Two of these close on a shaker or glass in a robot's gripper, 400 a year. Distances run along the tool from the gripper's mounting face.

The jaw that carries the finger ends at 106 and has two M4 threads at 93.5 and 101.5. At mid-stroke its outer face is 18 mm from the tool's axis, and it moves 9 mm either way. The vessel stands across the tool with its middle at 154. Vessels are 65 to 85 mm across; at mid-stroke the fingers should suit one of 77. Soft pads 4.5 mm thick and 8 high line the gripping face near its upper and lower edges.

The grip is 140 N, and the vessel weighs up to 5 kg. The gripper allows fingers up to 80 mm beyond its front, which is at 88. Juice, syrup and washing are daily.

The pads should lie round the vessel, so the blade follows an arc about its middle. For 77 mm and a 4.5 mm pad, the blade's inner face has a radius of 43 mm. It runs from behind the vessel to just 8 degrees past its widest point, so the open tips still let an 85 mm vessel in.

I mill it from a 7075 block: the whole outline is one cut, and then come the back and the screw holes. The shank is 8 mm thick and 24 high. At the front screw, 140 N on a 52.5 mm lever gives 7.4 N m, or about 35 MPa across the hole. The blade is 5 mm thick and sees about 56 MPa at its root, with 5.6 N m. Both are far below what 7075 bears, and a 5 mm radius blends blade into shank. The 24 mm height keeps the two pads 8 mm apart, so the vessel can't tip. Tumbling takes off the edges. Sealed anodising bears splashes of juice if they are rinsed off the same day, but the fingers must be washed with a neutral cleaner: the alkali of a dishwasher strips the oxide.

CAD program (OpenSCAD, mm):

```openscad
/* Finger. */

$fn = 96;
eps = 0.01;

FLANGE_REACH = 90;
VESSEL_REACH = 255;  // wrist centre to the middle of the gripped vessel
CLEAR_M4 = 4.5;
TOOL_PLATE = [72, 66, 11];
JAW = [20, 8, 22];
JAW_AT = 14;
JAW_SCREWS = [93.5, 101.5];
FINGER_T = 8;
FINGER_HIGH = 24;
FINGER_ROOT = 89;
FINGER_BLEND = 5;
ROOT_ROUND = 2;
BLADE_T = 5;
BLADE_ANGLES = [-62, 8];  // the tips open to 94 mm, and the pads close to 59
PAD_T = 4.5;
VESSEL_R = 38.5;

VESSEL_AT = VESSEL_REACH - FLANGE_REACH - TOOL_PLATE[2];
FINGER_SEAT = JAW_AT + JAW[1] / 2;
BLADE_R = VESSEL_R + PAD_T + BLADE_T / 2;  // the blade's middle line

function polar(r, angle) = [r * cos(angle), r * sin(angle)];

function arc(centre, r, from, to, steps = 48) =
    [for (i = [0 : steps]) centre + polar(r, from + (to - from) * i / steps)];

// A strip with round ends that follows the vessel, on the blade's middle line.
module round_the_vessel(thick, angles) {
    translate([VESSEL_AT, 0]) {
        polygon(concat(
            arc([0, 0], BLADE_R + thick / 2, 90 - angles[1], 90 - angles[0]),
            arc([0, 0], BLADE_R - thick / 2, 90 - angles[0], 90 - angles[1])
        ));
        for (angle = angles)
            rotate(90 - angle)
                translate([BLADE_R, 0])
                    circle(d = thick);
    }
}

// A short shank on the jaw, and a knuckle that blends into the blade.
module finger_outline() {
    end = [VESSEL_AT, 0] + polar(BLADE_R, 90 - BLADE_ANGLES[0]);
    x = end[0];
    y = end[1];
    back = FINGER_SEAT + FINGER_T;

    // The blend touches the shank's back and the outside of the blade.
    blend_y = back + FINGER_BLEND;
    blend_reach = BLADE_R + BLADE_T / 2 + FINGER_BLEND;
    blend_x = VESSEL_AT - sqrt(pow(blend_reach, 2) - pow(blend_y, 2));

    polygon(concat(
        [
            [FINGER_ROOT, FINGER_SEAT],
            [x + 1, FINGER_SEAT],
            [x + 2.2, y - 1.2],
            [x + 3, back]
        ],
        arc([FINGER_ROOT + ROOT_ROUND, back - ROOT_ROUND], ROOT_ROUND, 90, 180, 24)
    ));
    round_the_vessel(BLADE_T, BLADE_ANGLES);
    polygon(concat(
        arc([blend_x, blend_y], FINGER_BLEND, -90, atan2(-blend_y, VESSEL_AT - blend_x), 24),
        [[x, back - 1], [blend_x, back - 1]]
    ));
}

module finger() {
    difference() {
        linear_extrude(height = FINGER_HIGH, center = true)
            finger_outline();
        for (x = JAW_SCREWS)
            translate([x, FINGER_SEAT - eps, 0])
                rotate([-90, 0, 0])
                    cylinder(d = CLEAR_M4, h = FINGER_T + 2 * eps);
    }
}

finger();
```
